Wanted: a bumper that keeps the propeller of a 126 g toy drone off walls. Datum: rotor axis, x outward, z 0 at the seat on the gear case; mm.
- Seat: two pegs, 2.2 thick at the seat, 2.1 at the tip and 1.9 high, at x 3, y ±5.7, and a pilot for a 1.7×6 screw at x 6.3, y 0.
- A turning sleeve, 5.9 across, rises through the seat on the axis.
- Round the seat, the gear case's top lies at z -2.1, and reaches out to x 13.8.
- Blades sweep a radius of 62. Their undersides stay above z 6 near the hub and z 13 at the tips.
- A flat upright wall may arrive from any direction within 45° of +x. It must never reach a blade.
- Drops from 1.5 m: 1.9 J, possibly all on one guard.
- Users replace it with a small screwdriver.
- Every gram shortens the flight.
- 400,000 a year.

Only 45° to either side needs cover, so the rim is an arc, not a ring. It runs about 74° each way, where the side spokes join it, and that keeps its free corners away from the wall.

Polypropylene gives under a light knock and springs back, but not from a full drop on one guard. Bent to 25 MPa, where the impact copolymer chosen here begins to yield (its modulus is about 1.2 GPa), the three spokes store about 0.03 J of the 1.9 J. The whole guard, some 2.7 cm³, would store only 0.7 J if all of it were stressed so. The spokes fold, may stay bent, and let the floor reach the blades. Thicker spokes are no cure: even well tapered, they would need about 22 cm³, or 20 g a guard. So the material is polypropylene impact copolymer, which folds without snapping, and the gear case has to take nearly all of the 1.9 J. That is asked of the gear case's designer: a blow of 1.9 J on the outer edge, at x 13.8, without cracking, which means some 950 N on average if the case gives by 2 mm. The guard's hub plate ends at x 8.8, 5 mm further in, so a floor that comes edge on meets the case before the plate. Whether the case holds is still to be shown. Even if it does, a full drop on one guard isn't met: the blades sweep out to 62 mm, so the floor strikes them before it gets to the case. The piece is moulded in one, parted along the dished middle surface of rim and spokes.

The rim is 3.5 mm wide and 2 mm thick, with an outer radius of 71.7 mm. It stays about 6 mm outside the tips, and lies about 2 mm below them at the sides and 8 mm in the outward direction.

Three spokes, 2.8 mm wide, thin from 2.5 mm near the hub, where bending is greatest, to 2 mm further out.

The hub plate is 2.4 mm thick. Its 7 mm bore clears the sleeve by about 0.5 mm all round. The pegs take side loads, and one screw holds it down.

The part in FreeCAD (millimetres):

```python
"""Guard, in polypropylene impact copolymer. The rotor axis is the z axis, with x outward; the seat lies at z 63.6, not at 0."""

import math
import FreeCAD as App
import Part
from FreeCAD import Vector

DRAFT = 1.5
PLAY = 0.15  # between moulded pieces
GUARD_R = 71.7
GUARD_LEAN = 7.5
GUARD_SEAT, GUARD_TOP = 63.6, 66
GUARD_HUB_R, GUARD_HEEL_R, GUARD_BORE = 8.8, 5, 7
SPOKE_ROOT, GUARD_SIDE = (4.2, 7), 75  # where a side spoke starts, and its angle
SPOKE_W, RIM_W, GUARD_T = 2.8, 3.5, 2
SPOKE_ROOT_T, SPOKE_TAPER = 2.5, (14, 40)  # the spokes thin down to GUARD_T between these radii
GUARD_CORNER_R, GUARD_WINDOW_R, GUARD_EDGE_R = 6, 5.5, 0.8
SPOKE_LINE = [(0, 0), (14, 0), (28, 0), (40, 0), (50, 0.3), (59, 3.5), (65, 8), (70, 10.3), (76, 11.7)]  # control polygon of the dish: radius, rise
CLEAR_D = 1.9
SINK_D = 3.5
GUARD_SCREW_X, GUARD_PEG, GUARD_PEG_D = 6.3, (3, 5.7), 2.2


def tan(degrees):
    return math.tan(math.radians(degrees))


def curve(poles, degree=3):
    """A smooth curve from the first to the last corner of its control polygon."""
    spans = len(poles) - degree
    mults = [degree + 1] + [1] * (spans - 1) + [degree + 1]
    knots = [float(i) for i in range(spans + 1)]
    spline = Part.BSplineCurve()
    spline.buildFromPolesMultsKnots(poles, mults, knots, False, degree)
    return spline.toShape()


def post(x, y, z0, z1, d, draft=DRAFT):
    """A round boss or core pin that tapers from z0 to z1, where it is d across."""
    high = abs(z1 - z0)
    return Part.makeCone(d / 2 + high * tan(draft), d / 2, high, Vector(x, y, z0), Vector(0, 0, z1 - z0))


GUARD_PLACE = App.Placement(
    Vector(0, 0, GUARD_SEAT + 0.1 + SPOKE_ROOT_T / 2 + GUARD_HUB_R * tan(GUARD_LEAN)),
    App.Rotation(Vector(0, 1, 0), GUARD_LEAN),
)


def polar(r, angle, z):
    return Vector(r * math.cos(math.radians(angle)), r * math.sin(math.radians(angle)), z)


def prism(edges, z, height):
    """A closed outline in the xy plane, raised to z and extruded upwards."""
    face = Part.Face(Part.Wire(edges))
    return face.translated(Vector(0, 0, z)).extrude(Vector(0, 0, height))


def upright(shape, x):
    """The upright edges of a prism that lie beyond x."""
    return [e for e in shape.Edges if e.BoundBox.ZLength > 1 and e.CenterOfMass.x > x]


def dish(above):
    """The dished surface that rim and spokes lie in, thickened; only the half with x > 0."""
    stout = lambda r: (SPOKE_ROOT_T / GUARD_T - 1) * min(max((SPOKE_TAPER[1] - r) / (SPOKE_TAPER[1] - SPOKE_TAPER[0]), 0), 1)
    rise = [above * (1 + stout(r) + 0.15 * (0 < z < SPOKE_LINE[-1][1])) for r, z in SPOKE_LINE]
    top = [Vector(0, -r, z + h) for (r, z), h in zip(SPOKE_LINE, rise)]
    low = [Vector(0, -r, z - h) for (r, z), h in zip(SPOKE_LINE, rise)]
    outline = Part.Wire([
        curve(top),
        Part.makeLine(top[-1], low[-1]),
        curve(low),
        Part.makeLine(low[0], top[0]),
    ])
    return Part.Face(outline).revolve(Vector(0, 0, 0), Vector(0, 0, 1), 180)


def guard_hoop():
    """Rim and three spokes, lying level about the middle of the hub plate."""
    root, way = Vector(SPOKE_ROOT[0], SPOKE_ROOT[1], 0), polar(1, GUARD_SIDE, 0)
    beside = Vector(-way.y, way.x, 0) * (SPOKE_W / 2)
    hit = lambda start, r: start + way * (math.sqrt(start.dot(way) ** 2 - start.dot(start) + r * r) - start.dot(way))
    inner = GUARD_R - RIM_W

    start, end = root + beside - way * 2, hit(root + beside, GUARD_R)
    far = Vector(end.x, -end.y, 0)
    sides = Part.makePolygon([far, Vector(start.x, -start.y, 0), start, end])
    fan = prism(sides.Edges + [Part.Arc(end, Vector(GUARD_R, 0, 0), far).toShape()], -5, 25)
    fan = fan.makeFillet(GUARD_CORNER_R, upright(fan, 10))

    start, end = root - beside - way * 2, hit(root - beside, inner)
    tip = Vector(math.sqrt(inner**2 - SPOKE_W**2 / 4), SPOKE_W / 2, 0)
    middle = tip + end
    middle = middle * (inner / middle.Length)
    sides = Part.makePolygon([end, start - way * ((start.y - tip.y) / way.y), tip])
    window = prism(sides.Edges + [Part.Arc(tip, middle, end).toShape()], -5, 25)
    window = window.makeFillet(GUARD_WINDOW_R, upright(window, 10))

    hub = Part.makeCylinder(GUARD_HUB_R - 1.3, 25, Vector(0, 0, -5))
    hoop = fan.cut([window, window.mirror(Vector(0, 0, 0), Vector(0, 1, 0)), hub])
    hoop = hoop.common(dish(GUARD_T / 2)).removeSplitter()
    edges = [
        e for e in hoop.Edges
        if e.Length > 1.6 * GUARD_T and math.hypot(e.CenterOfMass.x, e.CenterOfMass.y) > GUARD_HUB_R
    ]
    return hoop.makeFillet(GUARD_EDGE_R, edges)


def guard_plate():
    """The guard's hub plate."""
    a = polar(GUARD_HUB_R, 88, 0)
    b = polar(GUARD_HEEL_R, 132, 0)
    a2, b2 = Vector(a.x, -a.y, 0), Vector(b.x, -b.y, 0)
    outline = [
        Part.Arc(a2, Vector(GUARD_HUB_R, 0, 0), a).toShape(),
        Part.makeLine(a, b),
        Part.Arc(b, Vector(-GUARD_HEEL_R, 0, 0), b2).toShape(),
        Part.makeLine(b2, a2),
    ]
    plate = prism(outline, GUARD_SEAT, GUARD_TOP - GUARD_SEAT)
    plate = plate.makeFillet(2.5, upright(plate, 0))
    return plate.makeFillet(0.4, [e for e in plate.Edges if e.CenterOfMass.z > GUARD_TOP - 0.01])


guard = guard_plate().fuse(guard_hoop().transformed(GUARD_PLACE.toMatrix())).removeSplitter()
guard = guard.cut(post(GUARD_SCREW_X, 0, GUARD_TOP + 1, GUARD_TOP, SINK_D))
for x, y, d in [
    (0, 0, GUARD_BORE),
    (GUARD_PEG[0], GUARD_PEG[1], GUARD_PEG_D + PLAY),
    (GUARD_PEG[0], -GUARD_PEG[1], GUARD_PEG_D + PLAY),
    (GUARD_SCREW_X, 0, CLEAR_D),
]:
    guard = guard.cut(Part.makeCylinder(d / 2, 5, Vector(x, y, GUARD_SEAT)))

result = guard.removeSplitter()
Part.show(result)
```
